Each stroke of a stamping die chops a 108 mm pitch off the scrap carrier at the strip's front edge. The lower tool for this cut is wanted, one piece this year. Take positions from the die's centre and heights from the die plate below.

- The strip is 1.5 mm mild steel and lies at height 35, with its edge at y −152.5.
- The punch has corners (−524, −159) (−512, −159) (−512, −121) (−517, −121) (−524, −134), with radii of 1.5. It cuts with 45 kN, and at least 80,000 times between sharpenings.
- The chopped piece must slide off toward −x by itself. From x −592 the die plate falls away at 30°.
- A freed lever tips off beside the cut. Its toe hangs at x −552, within y −121 to −94, and swings as it goes. The toe of the next lever, still on the strip, hangs one pitch behind it, at x −444.
- A rail begins at x −418, and screw heads in the die plate at y −203.

Scrap has to leave without help, so this die block is also a slide. Its top is level for 9 mm beyond the cut, then falls from height 35 to 2 over 57 mm: atan(33 / 57) = 30°. The die plate's slope carries on at the same angle. The 2 mm left at the foot avoids a knife edge.

The inner corner is cut back to x −536 and y −124, which leaves the swinging toe about 14 mm in x and 3 mm in y.

D2 at 60 HRC keeps the cutting edge. Outline, opening and dowel holes are wire cut in one setting after hardening, so they stay true to each other. Clearance is 0.1 mm a side, 6.7% of the strip. The opening is straight for 5 mm, so its size survives regrinding, and then widens by 1 mm a side to let the slug drop. A wire can't cut that step, so the wider part is milled from below before hardening.

Two M10 screws and two dowels hold the block. They all stand on the level part, away from the sliding scrap.

The model, in build123d:

```python
"""Web die block."""

import functools
import math
from build123d import *

PRESS_FIT = 0.02
STRIP_W = 305
PITCH = 108
FIRST_STATION = 545
CLEARANCE = 0.1  # a side, 6.7% of the strip
EDGE_R = 1.5  # corners of a cutting outline that give no radius of their own


def station(n):
    return FIRST_STATION - (n - 1) * PITCH


def at(n, points):
    """Points of station n, from the die's centre lines."""
    return [(station(n) + x, *rest) for x, *rest in points]


REAR_PILOT, CENTRE_PILOT, SCRAP_PILOT, FRONT_PILOT = (-6, 138), (38, 42), (43, -98), (68, -139)
PIERCES = {  # diameter: places
    12: at(1, [CENTRE_PILOT, SCRAP_PILOT]) + at(2, [(74, -113)]),
    10: at(1, [REAR_PILOT]),
    8: at(2, [FRONT_PILOT, (112, -99)]),
    5: at(2, [(19, -11), (29, -41), (87, -80)]),
    4: at(2, [(116, -118)]),
}
BUTTON_D = {12: 20, 10: 16, 8: 16, 5: 10, 4: 10}  # ISO 8977 die buttons; their heads keep the stripping punch from lifting them
PILOT_ROWS = [  # diameter, place, stations, the two shedders beside it
    (10, REAR_PILOT, range(2, 11), [(12, 6), (4, -14)]),
    (12, CENTRE_PILOT, range(2, 12), [(-10, 9), (10, -9)]),
    (12, SCRAP_PILOT, (2, 3), [(-13, -5), (13, 5)]),
    (8, FRONT_PILOT, (3, 4, 5, 6, 7, 8, 10), [(-7.5, -10), (7.5, -10)]),
]
PILOTS = {d: [at(n, [p])[0] for size, p, ns, _ in PILOT_ROWS if size == d for n in ns] for d in (8, 10, 12)}
TRIMS = {  # station, outline (x, y, radius), anticlockwise
    "arch": (2, [(0, 6), (2, -2), (32, 13, 8), (48, 7, 14), (58, -8), (64, -5), (57, 9, 30), (38, 26, 22)]),
    "window": (3, [(10, 141, 8), (10, 110, 30), (28, 68, 14), (57, 56, 20), (79, 16), (85, 19), (72, 50, 30), (65, 82, 5),
                   (36, 82), (36, 91), (25, 91), (21, 120, 4), (50, 123), (50, 141)]),
    "vee": (3, [(2, 4), (7.5, -45), (19, -47), (19, -35, 4), (39, -23), (36, -18), (16, -29, 3), (7, 4)]),
    "slit": (3, [(12.5, -57), (16, -84), (21, -84), (21, -57)]),  # it leaves the star a bite of 2 on each side
    "scallop": (3, [(37, -142), (55, -142), (58, -126, 10), (78, -126, 10), (81, -142), (128, -142), (146, -126), (143, -122), (124, -137, 4),
                    (116, -137, 6), (101, -113, 3), (82, -122, 6), (56, -117, 12), (37, -131, 6)]),
    "star": (4, [(8, -38), (19, -124), (36, -112, 5), (46, -119, 4), (44, -128), (60, -122), (78, -123), (75, -113), (68, -110), (69, -103),
                 (98, -96), (98, -91), (78, -90, 10), (56, -61, 3), (28, -77, 3), (23, -71, 4), (23, -61, 3), (55, -43), (52, -37), (25, -52, 5),
                 (16, -38)]),
    "ear": (4, [(19, 99), (27, 78), (38, 78), (38, 94, 3), (56, 98), (55, 104)]),
    "back": (5, [(44, 141), (44, 124.5), (54, 124.5, 3), (57, 119, 3), (86, 119, 9), (100, 24, 5), (123, 26, 9), (103, 108, 40), (86, 141, 12)]),
    "arm": (5, [(54, -1), (72, -32, 40), (87, -71), (94, -70), (90, -23, 3), (76, -25, 5), (59, 2)]),
    "rib": (11, [(72, 20), (76.5, -29), (88.5, -27), (84, 22)]),
    "link": (12, [(99, 31), (107, 2), (118, 5), (112, 34)]),
    "web": (12, [(119, -159), (131, -159), (131, -121), (126, -121), (119, -134)]),
    "carrier": (12, [(61, 135), (73, 135), (73, 162), (61, 162)]),
}
HEEL_Y = 155
HEEL_FIT = 0.03
JOGGLE_Y = 55
DIE_T = 35
HEAD_T, HEAD_STEP, HEAD_ROOM = 5, 3, 0.5  # ISO 8020 heads
PLATE_Y, BLOCK_Y, RAIL_Y, PLATE_END = 228, 195, 127, 607
CUT_SEAM, FORM_SEAM, SEAM_GAP, SEAM_R, PLATE_R = 133, -229, 2, 12, 3
ENTRY_SPAN = (CUT_SEAM + SEAM_GAP / 2, PLATE_END)
MIDDLE_SPAN = (FORM_SEAM + SEAM_GAP / 2, CUT_SEAM - SEAM_GAP / 2)
EXIT_SPAN = (-PLATE_END, FORM_SEAM - SEAM_GAP / 2)
DIE_LAND = 5
DIE_RELIEF = 1.1


def rectangle(x0, x1, y0, y1):
    return [(x0, y0), (x1, y0), (x1, y1), (x0, y1)]


def first_seam(y):
    return [(484, -y), (484, -118, SEAM_R), (425, -70, SEAM_R), (425, 90, SEAM_R), (453, 118, SEAM_R), (453, y)]


def second_seam(y, shift=0):
    return [(331 + shift, -y), (331 + shift, -88, SEAM_R), (303 + shift, -55, SEAM_R), (303 + shift, y)]


def blunted(outline):
    """A long die block has round corners, which open its seams at the front and the back."""
    return [(*corner, PLATE_R)[:3] for corner in outline]


(HEEL_X, _), _, (CHOP_X, HEEL_END), _ = TRIMS["carrier"][1]
CHOP_EDGE = station(12) + CHOP_X + CLEARANCE
HEEL_SLOT = at(12, [(HEEL_X - HEEL_FIT, HEEL_Y), (HEEL_X - HEEL_FIT, HEEL_END + CLEARANCE, EDGE_R), (CHOP_X + CLEARANCE, HEEL_END + CLEARANCE, EDGE_R)])
AIR_AT = (-512, -32)
JET_WAY = 195
JET_L = 36
JET_FACE = (-7, 8)  # the face round its mouth stands square to it, from so far on one side to so far on the other


def by_jet(out, across=0):
    c, s = math.cos(math.radians(JET_WAY)), math.sin(math.radians(JET_WAY))
    return (AIR_AT[0] + out * c - across * s, AIR_AT[1] + out * s + across * c)


JET_NOSE = [(*by_jet(JET_L, JET_FACE[0]), EDGE_R), by_jet(JET_L, JET_FACE[1]), (-502, by_jet(JET_L, JET_FACE[1])[1]), (-502, -30, 6)]
BLOCKS = {  # outline, M10 screws, 10 mm dowels
    "pierce": (blunted([(PLATE_END, BLOCK_Y), (PLATE_END, -BLOCK_Y), *first_seam(BLOCK_Y)]),
               [(555, 180), (462, 85), (588, 95), (588, -25), (500, -50), (500, -180)], [(588, 125), (588, -130)]),
    "notch": (blunted([*first_seam(BLOCK_Y), *second_seam(BLOCK_Y)[::-1]]),
              [(321, 178), (387, 178), (325, 45), (402, -35), (408, -178), (400, 105)], [(322, -30), (470, -181)]),
    "trim": (blunted([(ENTRY_SPAN[0], BLOCK_Y), (ENTRY_SPAN[0], -BLOCK_Y), *second_seam(BLOCK_Y)]),
             [(151, 178), (245, 178), (262, 0), (158, -95), (165, -178), (262, -178)], [(212, 178), (235, -178)]),
    "middle front": (rectangle(*MIDDLE_SPAN, -BLOCK_Y, -RAIL_Y), [(-210, -175), (-10, -175), (112, -175)], [(-115, -175), (82, -175)]),
    "middle rear": (rectangle(*MIDDLE_SPAN, RAIL_Y, BLOCK_Y), [(-208, 175), (-25, 175), (114, 175)], [(-178, 175), (45, 175)]),
    "exit front": (rectangle(-418, -290, -BLOCK_Y, -RAIL_Y), [(-404, -180), (-351, -178)], [(-407, -139), (-302, -183)]),
    "exit rear": (rectangle(-490, EXIT_SPAN[1], RAIL_Y, BLOCK_Y), [(-418, 176), (-322, 176)], [(-478, 183), (-243, 182)]),
    # The parting block stands back where the finger comes down past it, and the web block where the toe of the tipping part swings.
    "parting": ([(-552, -30), *JET_NOSE, (-474, -30, 6), (-474, -50), (-420, -50), (-420, JOGGLE_Y), (-552, JOGGLE_Y)],
                [(-490, -8), (-436, 39)], [(-520, -17), (-470, 42)]),
    "web": ([(-590, -BLOCK_Y), (-446, -BLOCK_Y), (-446, -98), (-536, -98), (-536, -124, 6), (-590, -124)],
            [(-492, -180), (-463, -135)], [(-486, -112), (-460, -180)]),
    "carrier": ([(CHOP_EDGE, 130), (-508, 130), (-508, 200), (-550, 200), (-550, 180, 6), (-594, 180), (-594, HEEL_Y), *HEEL_SLOT],
                [(-523, 143)], [(-553, 142), (-520, 190)]),
}
WEB_SLOPE_X, WEB_LIP = -533, 2  # the chopped front carrier slides off from here; the die plate's slope runs on in line, and takes it past the shoe
LIFTER_D = 16
LIFTER_Y = (STRIP_W + LIFTER_D) / 2 + 0.5
LIFTERS = ([(x, -LIFTER_Y) for x in (-384, -319, -171, -63, 46, 208, 311, 367, 449, 521, 556, 587)]
           + [(x, LIFTER_Y) for x in (-458, -377, -266, -144, -63, 80, 180, 281, 349, 424, 483, 524, 585)])
SPOOL_D = 24
SPOOL_FLANGE = 3
SPOOL_POCKET = SPOOL_D + 2
LIFTER_OVERTRAVEL = 1.5  # left under a spool in the shut die
SPOOL_POCKET_DEPTH = SPOOL_FLANGE + LIFTER_OVERTRAVEL
METRIC = {4: (0.7, 4.5, 7, 3, 8), 5: (0.8, 5.5, 8.5, 4, 10), 6: (1, 6.6, 10, 5, 11), 8: (1.25, 9, 13, 6, 15),
          10: (1.5, 11, 16, 8, 18), 12: (1.75, 13.5, 18, 10, 20), 20: (2.5, 22, 30, 17, 33)}
SINK = 2  # heads lie so far under the face
SEAT_R = 0.75
BASE = (Align.CENTER, Align.CENTER, Align.MIN)


def inside(point, outline):
    x, y = point[:2]
    sides = zip(outline, outline[1:] + outline[:1])
    return sum((a[1] > y) != (b[1] > y) and x < a[0] + (y - a[1]) * (b[0] - a[0]) / (b[1] - a[1]) for a, b in sides) % 2 == 1


def within(points, outline):
    return [p for p in points if inside(p, outline)]


def outlines_within(outlines, outline):
    return [o for o in outlines if all(inside(p, outline) for p in o)]


SLUGS = [at(n, o) for name, (n, o) in TRIMS.items() if name != "carrier"]  # the chopped carrier falls off the end


@functools.cache
def rounded(corners, radius, grow):
    with BuildSketch(mode=Mode.PRIVATE) as sketch:
        turning = sum(a[0] * b[1] - a[1] * b[0] for a, b in zip(corners, corners[1:] + corners[:1]))
        Polygon(*[c[:2] for c in corners[::1 if turning > 0 else -1]], align=None)
        radii = [(*c, radius)[2] for c in corners]
        for r in sorted(set(radii) - {0}):
            fillet([sketch.vertices().sort_by_distance((*c[:2], 0))[0] for c, own in zip(corners, radii) if own == r], r)
        if grow:
            offset(amount=grow)
    return sketch.sketch


def profile(corners, radius=0, grow=0):
    """The face inside corners (x, y) or (x, y, radius), widened by grow a side."""
    return rounded(tuple(corners), radius, grow)


def windows(outlines, grow, z0, z1, radius=EDGE_R):
    if outlines:
        extrude([Pos(0, 0, z0) * profile(o, radius, grow).face() for o in outlines], z1 - z0, dir=(0, 0, 1), mode=Mode.SUBTRACT)


def bores(places, d, z0, z1):
    if places:
        with Locations(*[(x, y, min(z0, z1)) for x, y in places]):
            Cylinder(d / 2, abs(z1 - z0), align=BASE, mode=Mode.SUBTRACT)


def sunk(places, section):
    """Holes of a section in (radius, z)."""
    if places:
        hole = revolve(Plane.XZ * profile(section), Axis.Z, mode=Mode.PRIVATE)
        with Locations(*places):
            add(hole, mode=Mode.SUBTRACT)


def seats(places, d, face, floor):
    sunk(places, [(0, face), (d / 2, face), (d / 2, floor, SEAT_R), (0, floor)])


def die_block(name):
    outline, screws, dowels = BLOCKS[name]
    with BuildPart() as block:
        extrude(profile(outline), DIE_T)
        bores(screws, METRIC[10][1], 0, DIE_T)
        seats(screws, METRIC[10][4], DIE_T, DIE_T - 10 - SINK)
        bores(dowels, 10 + PRESS_FIT, 0, DIE_T)
        bores(within(LIFTERS, outline), LIFTER_D, 0, DIE_T)
        seats(within(LIFTERS, outline), SPOOL_POCKET, DIE_T, DIE_T - SPOOL_POCKET_DEPTH)
        for d in PILOTS:
            bores(within(PILOTS[d], outline), d + 2 * CLEARANCE, 0, DIE_T)
        for d in PIERCES:
            bores(within(PIERCES[d], outline), BUTTON_D[d], 0, DIE_T)
            seats(within(PIERCES[d], outline), BUTTON_D[d] + HEAD_STEP + HEAD_ROOM, 0, HEAD_T)
        windows(outlines_within(SLUGS, outline), DIE_RELIEF, 0, DIE_T - DIE_LAND)
        windows(outlines_within(SLUGS, outline), CLEARANCE, 0, DIE_T)
    return block.part


x = BLOCKS["web"][0][0][0]
with BuildPart() as block:
    add(die_block("web"))
    extrude(Plane.XZ * profile([(x, WEB_LIP), (WEB_SLOPE_X, DIE_T), (x, DIE_T)]), PLATE_Y, mode=Mode.SUBTRACT)

result = block.part
```
